In a patch panel, each circuit module is trapped between the front face and a rear cover, and must not rattle although the parts between vary in length by up to 0.3 mm. Two strips per module fill the gap between cover and board, nominally 1.8 mm, and should each press with roughly 10 N. Each strip has a lane 3.65 mm wide and about 100 mm long on the cover, between a rib and a row of terminals, and must stay on the cover during assembly. Cabinets reach 60 °C; 800,000 strips are needed a year.

A soft part that bridges a varying gap should start much thicker than the gap. I take self-adhesive polyurethane foam, 2.5 mm thick. At 1.8 mm it is squeezed by 28%, and with the board 0.3 mm further back by 40%, so it presses in both cases without going solid.

At about 40 kPa, a strip of 90 x 3 mm gives 10.8 N. The 3 mm width leaves about 0.3 mm a side in the lane for placing it by hand.

The strips are cut from sheet on a steel-rule die. Their corners are rounded to 1 mm, which suits the bent rule. How well the foam keeps its force at 60 °C is to be tested.

The model, in CadQuery:

```python
"""Foam strip. Drawn unloaded. It sticks on the cover, and the board squeezes it by 28%."""

import cadquery as cq

FOAM = (90, 3, 2.5)
FOAM_R = 1

result = (
    cq.Workplane("XZ")
    .rect(*FOAM[:2])
    .extrude(FOAM[2])
    .edges("|Y")
    .fillet(FOAM_R)
)
```
